- Carries a servo's first wheel and drives its second. Heights are from the thrust face below.
- Turns on a fixed hardened pin of 1.5 mm. The next thrust face above is at 3.4 mm.
- First wheel: 2.4 mm bore, 1 mm thick, between 0.1 and 1.1 mm.
- Second wheel: 52 teeth, module 0.3, profile shift −0.4, 20°, at 9.3 mm centres and 5.2:1; its teeth lie between 1.6 and 2.9 mm.
- Torque at stall: 26 mN m, both ways. Speed: about 3,100 rpm.
- Grease, room temperature.
- 40,000 needed a year.

Between the thrust faces there is 3.4 mm. The pinion is 3.2 mm long, which leaves 0.1 mm of play at each end: 1 mm is seat for the wheel and 2.2 mm is teeth, so the second wheel's 1.3 mm face is always covered.

Ten teeth give the ratio. Shifting them out by 0.4 modules counters undercut and cancels the wheel's −0.4, so the centres stay at 9.3 mm. The root is then 2.49 mm and the bore 1.55 mm, with 0.47 mm of metal between them.

The teeth carry 26 mN m / 1.5 mm, about 17 N, which brass bears, and brass turns and hobs quickly. The 2.415 mm seat is just under the root diameter, so the hob runs out over it and the tooth ends form a shoulder for the wheel. The seat is knurled, though the model draws it plain, since a plain press on so small a diameter could slip.

The model, in CadQuery:

```python
"""First pinion, drawn upside down: z = 0 is the free end of the teeth, 3.3 mm above the lower thrust face, and z points down to the wheel's seat."""

from math import acos, cos, pi, radians, sin, tan
import cadquery as cq

FINE_LEAD_IN = 0.2
STAGES = [(0.3, 10, 51, 0.1), (0.3, 10, 52, -0.4), (0.4, 10, 36, -0.15), (0.5, 12, 32, 0)]
PINION_SHIFT = 0.4
PINIONS = [(module, pinion, PINION_SHIFT) for module, pinion, wheel, shift in STAGES]
BACKLASH = 0.02  # off each tooth
PRESS = 0.015
PIN_BORE = 1.55
FIRST_FACE = 1
FIRST_SEAT = 2.4
FIRST_L = 3.2


def tip_d(gear):
    module, teeth, shift = gear
    return module * (teeth + 2 + 2 * shift)


def toothed(gear):
    """The outline of a 20 degree involute gear, with a tooth on +x."""
    module, teeth, shift = gear
    pressure = radians(20)
    pitch_r = module * teeth / 2
    base_r = pitch_r * cos(pressure)
    root_r, tip_r = tip_d(gear) / 2 - 2.25 * module, tip_d(gear) / 2
    thickness = module * (pi / 2 + 2 * shift * tan(pressure)) - BACKLASH

    def polar(r, angle):
        return r * cos(angle), r * sin(angle)

    def flank(r, tooth, side):
        roll = acos(min(base_r / r, 1))
        angle = 2 * pi * tooth / teeth + side * (thickness / 2 / pitch_r + tan(pressure) - pressure - tan(roll) + roll)
        return polar(r, angle)

    start_r = max(root_r, base_r)
    radii = [start_r + (tip_r - start_r) * k / 4 for k in range(5)]
    outline = cq.Workplane("XY").moveTo(*flank(root_r, 0, -1))
    for tooth in range(teeth):
        middle = 2 * pi * tooth / teeth
        rising = [flank(r, tooth, -1) for r in radii]
        falling = [flank(r, tooth, 1) for r in reversed(radii)]
        if root_r < start_r:
            outline = outline.lineTo(*rising[0])
        outline = (
            outline.spline(rising[1:], includeCurrent=True)
            .threePointArc(polar(tip_r, middle), falling[0])
            .spline(falling[1:], includeCurrent=True)
        )
        if root_r < start_r:
            outline = outline.lineTo(*flank(root_r, tooth, 1))
        outline = outline.threePointArc(polar(root_r, middle + pi / teeth), flank(root_r, tooth + 1, -1))
    return outline.close()


def turned(points):
    """A half section from (diameter, z) corners, revolved about z."""
    return (
        cq.Workplane("XZ")
        .polyline([(d / 2, z) for d, z in points])
        .close()
        .revolve(360, (0, 0, 0), (0, 1, 0))
    )


def socket(d, mouth_z, end_z, lead):
    """The room of a bore on the z axis, with a lead-in at its mouth."""
    inward = lead if end_z > mouth_z else -lead
    return turned([(0, mouth_z), (d + 2 * lead, mouth_z), (d, mouth_z + inward), (d, end_z), (0, end_z)])


gear = PINIONS[1]
face = FIRST_L - FIRST_FACE
seat = FIRST_SEAT + PRESS
seat_l = FIRST_FACE

top = face + seat_l
result = (
    toothed(gear)
    .extrude(face)
    .union(turned([(0, face), (seat, face), (seat, top - FINE_LEAD_IN), (seat - FINE_LEAD_IN, top), (0, top)]))
    .cut(socket(PIN_BORE, 0, top, FINE_LEAD_IN))
)
```
